The handle of a folding riveter pushes on two bolts. This is the one that travels: it slides along a slot in the handle at every stroke.

- Handle: two cheeks, outer faces 27 mm apart, each 5.7 mm thick at the bolt, or 4.2 mm where it stands with the tool open. The slot through both is 5.1 mm wide, and the bolt runs 19.7 mm along it.
- Links: a pair with 5.1 mm holes, 7 mm thick together, in the middle between the cheeks.
- Push: up to 720 N across the bolt. The arm gives 600 N, but with the tool open the middle of the grip lies outside both bolts, on this one's side.
- With the tool open, the other bolt's round head, 11 mm across, comes to 12.2 mm between centres on the same face.
- It must slide and turn freely when fully tightened, and stay tight.
- 8,000 a year; greased slot, outdoor use.

The bolt has to be tight in itself and loose in the handle. Its shoulder is 27.4 mm long, 0.4 mm more than the handle is thick, so a washer and nut on the M4 end stop against the shoulder and never grip the cheeks. At 4.95 mm across, it has 0.15 mm of play in the slot.

Bending is moderate. Taken over 23 mm between the middles of the cheeks at their thinnest, 720 × 23 / 4 = 4.1 Nm, about 350 MPa in class 10.9 steel.

The head must span the slot yet miss its neighbour. A hexagon of 10 mm across flats overlaps each edge of the slot by about 2.4 mm. Its corners reach 5.8 mm, which leaves 12.2 − 5.5 − 5.8 = 0.9 mm to the other head at the closest point. It is 3.5 mm high.

The bolt is cold headed from 23MnB4, the hexagon trimmed and the thread rolled; then it is hardened, zinc plated and baked.

The part in CadQuery (millimetres):

```python
"""Slot bolt."""

import cadquery as cq
import math

PLAY = 0.1  # between pieces that move on each other; the shoulders of the screws keep it
LINK_PIN = 4.95
LINK_THREAD = 4
EDGE = 0.5
HANDLE_T = 27
HEX_HEAD = (10, 3.5)
SCREW_END = {4: (0.7, 8), 5: (0.8, 9.5)}  # (pitch, length): about three pitches stand out of the nut
GRIP = HANDLE_T + 4 * PLAY  # length of the screw's shoulder


def turned(outline):
    """Revolves (diameter, z) points about z."""
    points = [(d / 2, z) for d, z in outline]
    return cq.Workplane("XZ").polyline(points).close().revolve(360, (0, 0), (0, 1))


def hexagon(flats, z0, z1):
    return cq.Workplane("XY", origin=(0, 0, z0)).polygon(6, flats / math.cos(math.pi / 6)).extrude(z1 - z0)


def shoulder_shank(pin, thread, grip):
    """Plain through all that turns on it. The nut draws its washer against the shoulder, and so can't clamp the joint."""
    pitch, length = SCREW_END[thread]
    neck, start, tip = thread - 0.65 * pitch, -grip - pitch, -grip - length
    return [(0, 0), (pin, 0), (pin, -grip), (neck, -grip), (neck, start), (thread, start), (thread, tip + EDGE), (thread - 2 * EDGE, tip), (0, tip)]


HEX_BLANK = [(1.16 * HEX_HEAD[0], 0), (1.16 * HEX_HEAD[0], HEX_HEAD[1] - EDGE), (HEX_HEAD[0], HEX_HEAD[1]), (0, HEX_HEAD[1])]

bolt = (
    hexagon(HEX_HEAD[0], 0, HEX_HEAD[1])
    .intersect(turned([(0, 0), *HEX_BLANK]))
    .union(turned(shoulder_shank(LINK_PIN, LINK_THREAD, GRIP)))
)

result = bolt
```
